Standing in a shallow channel on a cylinder's flat face, this housing protects a switch circuit and takes its clamping force. The channel is 3 mm deep, with 7.4 mm between a middle fin and the edge of a 1.6 mm thick lip; a steel hook 5 mm long grips under the lip, rises to 3.7 mm above the face and reaches 3.5 mm outward from the lip's edge, and an M2.5 pan-head screw, 1.2 mm outward of that edge, draws it up with 200 N. The housing holds a board of 13.2 x 3 x 0.8 mm with an LED to be seen from above, and a 2.8 mm lead that leaves upward through a soft cap at one end, all set in clear resin, in 50,000 switches a year.

PA6, injection moulded, gives an insulating shell that stands the clamping and passes the LED's light.

The box is 6 mm wide, to drop between fin and lip, and 9.3 mm high. A lug on its side lies on the cylinder's face, so the hook below and the lug above pinch the lip between them. The mould parts at the lug's underside, where the box is widest, and one core forms trough and hook pocket from below.

Above the pocket 1.1 mm of plastic carries the screw's head: 200 / (π x 5 x 1.1) = 12 MPa in shear. The pocket is 0.4 mm higher than the hook, which leaves travel to draw it up.

The trough is 4.2 mm wide, with 0.9 mm walls. Stepped ribs hold the board in the middle, so resin runs past it on every side. The end and part of the roof are open for cap and lead, and a patch above the LED is thinned by 0.2 mm.

The part in build123d (millimetres):

```python
"""Block switch housing.

Z = 0 is its underside, 0.2 above the channel's floor, so the cylinder's face lies at Z = 2.8.
Y = 0 is the middle of the box, with the lip's edge at Y = 4.2. X = 0 is the cap's outer face.
"""

from math import radians, tan
from build123d import *

CHANNEL_DEPTH = 3
WINDOW_L, WINDOW_W, WINDOW_DEPTH = 2.6, 0.9, 0.2
DRAFT = 0.5
SLOPE = tan(radians(DRAFT))
BOARD_W = 3
BOARD_T = 0.8
BOARD_PLAY = 0.2
POTTING_T = 0.9
TROUGH_R = 0.4
RIB_T, RIB_GAP = 0.8, 2.4
RIBS_AT = (0.1, 11.2)
LED_AT = 1.6
BLOCK_LIFT = 0.2
BLOCK_L, BLOCK_W, BLOCK_H, BLOCK_EDGE_R, BLOCK_TAIL, BLOCK_TAIL_R = 20.8, 6, 9.3, 0.7, 0.7, 0.5
BLOCK_WINDOW_X = 17.7
BLOCK_BOARD_X = BLOCK_WINDOW_X + LED_AT
BLOCK_TROUGH_W, BLOCK_CEILING = 4.2, 7.9
CAP_T = 0.7
CAP_L = 6.3
CAP_W = 4.5
LUG_X, LUG_L, LUG_REACH, LUG_R, LUG_EDGE_R, LUG_SCREW_Y = 9.2, 7.2, 8.8, 0.7, 0.5, 5.4
LUG_Z = CHANNEL_DEPTH - BLOCK_LIFT
HEAD_RECESS_W, HEAD_RECESS = 5.2, 1.3
BLOCK_SCREW_HOLE = 2.7
HOOK_L = 5
HOOK_PLAY = 0.1
HOOK_ARM_Y = 7.7
POCKET_TOP = 6.9
UP = (Align.CENTER, Align.CENTER, Align.MIN)
STANDING = (Align.CENTER, Align.MIN)


def span(x0, x1, width, z=0, y=0):
    """A rectangle from x0 to x1, lying at the height z."""
    with BuildSketch(Plane.XY.offset(z)) as plan:
        with Locations(((x0 + x1) / 2, y)):
            Rectangle(x1 - x0, width)
    return plan.sketch


def hollow(plan, depth, radius=TROUGH_R):
    """What a drafted core leaves, standing on plan, with its upper edges and its corners rounded."""
    with BuildPart() as core:
        extrude(plan, amount=depth, taper=DRAFT)
        fillet(core.edges() - core.edges().group_by(Axis.Z)[0], radius)
    return core.part


def rib_pair(x, gap, ceiling, down_to):
    """Two drafted ribs that face each other across a trough, and hang from its ceiling."""
    with BuildPart() as ribs:
        with BuildSketch(Plane.XY.offset(ceiling)):
            with Locations((x, 0)):
                Rectangle(RIB_T, BLOCK_W)
                Rectangle(RIB_T, gap, mode=Mode.SUBTRACT)
        extrude(amount=down_to - ceiling, taper=DRAFT)
    return ribs.part


def block_section(x):
    """The block switch seen end on: widest at the level of the cylinder's face, where its mould parts."""
    side = [(BLOCK_W / 2 - LUG_Z * SLOPE, 0), (BLOCK_W / 2, LUG_Z), (BLOCK_W / 2 - (BLOCK_H - LUG_Z) * SLOPE, BLOCK_H)]
    with BuildSketch(Plane.YZ.offset(x)) as section:
        Polygon(*side, *[(-y, z) for y, z in reversed(side)], align=None)
        fillet(section.vertices().group_by(Axis.Y)[-1], BLOCK_EDGE_R)
    return section.sketch


def block_trough():
    """Stepped ribs hold the board in the middle, so that resin runs past it on every side"""
    with BuildPart() as trough:
        add(hollow(span(0, BLOCK_BOARD_X + BOARD_PLAY, BLOCK_TROUGH_W), BLOCK_CEILING))
        split(bisect_by=Plane.YZ.offset(CAP_T))
        for x in RIBS_AT:
            add(rib_pair(BLOCK_BOARD_X - x, RIB_GAP, BLOCK_CEILING, POTTING_T + BOARD_T), mode=Mode.SUBTRACT)
            add(rib_pair(BLOCK_BOARD_X - x, BOARD_W + BOARD_PLAY / 2, BLOCK_CEILING, POTTING_T), mode=Mode.SUBTRACT)
    return trough.part


def block_lug():
    with BuildPart() as lug:
        with BuildSketch(Plane.XY.offset(LUG_Z)) as plan:
            with Locations((LUG_X, 0)):
                Rectangle(LUG_L, LUG_REACH, align=STANDING)
            fillet(plan.vertices().group_by(Axis.Y)[-1], LUG_R)
        extrude(amount=BLOCK_H - LUG_Z, taper=DRAFT)
        fillet(lug.edges().group_by(Axis.Z)[-1].sort_by(Axis.Y)[1:], LUG_EDGE_R)
    return lug.part


lean = (BLOCK_H - LUG_Z) * SLOPE
pocket_l = HOOK_L + 4 * HOOK_PLAY
pocket_w = HOOK_ARM_Y + 2 * HOOK_PLAY - BLOCK_W / 2
with BuildPart() as housing:
    extrude(block_section(CAP_T), amount=BLOCK_L - CAP_T)
    # both ends lean inward above the parting, and the tail's upper edge is rounded
    with BuildSketch(Plane.XZ):
        Polygon((CAP_T, LUG_Z), (CAP_T + lean, BLOCK_H), (CAP_T, BLOCK_H), align=None)
        Polygon((BLOCK_L, LUG_Z), (BLOCK_L, BLOCK_H), (BLOCK_L - BLOCK_TAIL, BLOCK_H), align=None)
    extrude(amount=BLOCK_W, both=True, mode=Mode.SUBTRACT)
    fillet(housing.edges().filter_by(Axis.Y).group_by(Axis.Z)[-1].sort_by(Axis.X)[-1], BLOCK_TAIL_R)
    # lug, with a recess for the screw's head above and a pocket for the hook below
    add(block_lug())
    with BuildSketch(Plane.XY.offset(BLOCK_H)):
        with Locations((LUG_X, LUG_SCREW_Y)):
            Circle(HEAD_RECESS_W / 2)
            Rectangle(HEAD_RECESS_W, LUG_REACH, align=STANDING)
    extrude(amount=-HEAD_RECESS, mode=Mode.SUBTRACT)
    add(hollow(span(LUG_X - pocket_l / 2, LUG_X + pocket_l / 2, pocket_w, LUG_Z, (BLOCK_W + pocket_w) / 2), POCKET_TOP - LUG_Z), mode=Mode.SUBTRACT)
    with Locations((LUG_X, LUG_SCREW_Y, POCKET_TOP)):
        Cylinder(BLOCK_SCREW_HOLE / 2, BLOCK_H, align=UP, mode=Mode.SUBTRACT)
    add(block_trough(), mode=Mode.SUBTRACT)
    # notch for the cap's head
    extrude(span(0, CAP_L, CAP_W, BLOCK_CEILING), amount=BLOCK_H - BLOCK_CEILING, mode=Mode.SUBTRACT)
    # the LED shines through a thinned patch
    extrude(span(BLOCK_WINDOW_X - WINDOW_W / 2, BLOCK_WINDOW_X + WINDOW_W / 2, WINDOW_L, BLOCK_H), amount=-WINDOW_DEPTH, mode=Mode.SUBTRACT)

result = housing.part
```
